A pipette shows its set volume on three small drums inside the handle. This part covers the opening they are read through, and gives the eye a mark to read against.

- The opening is 10 mm wide and 15.3 mm high. Around it the handle is about 12.9 mm in radius outside and 10.2 to 10.35 mm inside.
- The drums are 14.8 mm across, on the handle's axis. Ticks on the finest are 2.3 mm apart.
- The drums' frame has a floor level with the opening's lower edge. From 7.6 mm in front of the axis outward this floor is free to stand on. The part must keep the frame from rising more than 0.2 mm.
- It goes in from outside, by hand and without tools, after the counter is in place.
- Hand-trimmed gates can stand 0.5 mm proud.
- It must stay clear through steam at 121 °C and wiping with 70% ethanol.
- 5,000 are needed a year.

PMP is clear and bears both 121 °C steam and ethanol. Acrylic would soften in the autoclave, and polycarbonate is attacked by repeated steaming.

The part is a channel: a curved face 1.1 mm thick, at 12.8 mm radius to follow the handle, with a leg along each side. Each leg carries a barb that hooks 0.42 mm behind the handle's wall. Legs and face bend together as the barbs pass the opening.

The legs reach in to 7.75 mm from the axis and stand on the frame's floor. The window is 15.15 mm high in an opening of 15.3 mm, so the frame can lift only 0.15 mm. That leaves no room for a gate stub on the upper end, so the gate there has to be cut flush.

The index is a groove 0.4 mm wide and 0.2 mm deep in the outer face, 5.2 mm from the drums. An eye 10° off sees it shifted by 5.2 x tan 10° = 0.9 mm, still under half a tick.

The part in FreeCAD (millimetres):

```python
"""Counter window."""

import math
import FreeCAD as App
import Part
from FreeCAD import Vector

LENS_W, LENS_H, LENS_FOOT = 10, 15.3, 7.6


def make_counter_window():  # a channel whose barbed legs snap behind the handle's wall, stand on the counter frame and hold it down
    half, foot = LENS_W / 2 - 0.08, LENS_FOOT + 0.15
    height = LENS_H - 0.15

    outer_x = math.sqrt(12.8**2 - half**2)
    inner_x = math.sqrt(11.7**2 - half**2)
    outline = Part.Wire([
        Part.Arc(Vector(outer_x, -half, 0), Vector(12.8, 0, 0), Vector(outer_x, half, 0)).toShape(),
        Part.LineSegment(Vector(outer_x, half, 0), Vector(inner_x, half, 0)).toShape(),
        Part.Arc(Vector(inner_x, half, 0), Vector(11.7, 0, 0), Vector(inner_x, -half, 0)).toShape(),
        Part.LineSegment(Vector(inner_x, -half, 0), Vector(outer_x, -half, 0)).toShape(),
    ])
    window = Part.Face(outline).extrude(Vector(0, 0, height))

    points = [(foot, half - 0.9), (11.3, half - 1.05), (11.3, half), (8.55, half), (8.55, half + 0.5), (8.4, half + 0.5), (foot, half - 0.05)]
    leg_outline = Part.makePolygon([Vector(x, y, 0) for x, y in points + points[:1]])
    leg = Part.Face(leg_outline).extrude(Vector(0, 0, height))
    lens = window.multiFuse([leg, leg.mirror(Vector(0, 0, 0), Vector(0, 1, 0))])

    lens = lens.cut(Part.makeBox(0.4, 0.4, height + 2, Vector(12.6, -0.2, -1)))  # index line
    return lens.removeSplitter()


result = make_counter_window()
Part.show(result)
```
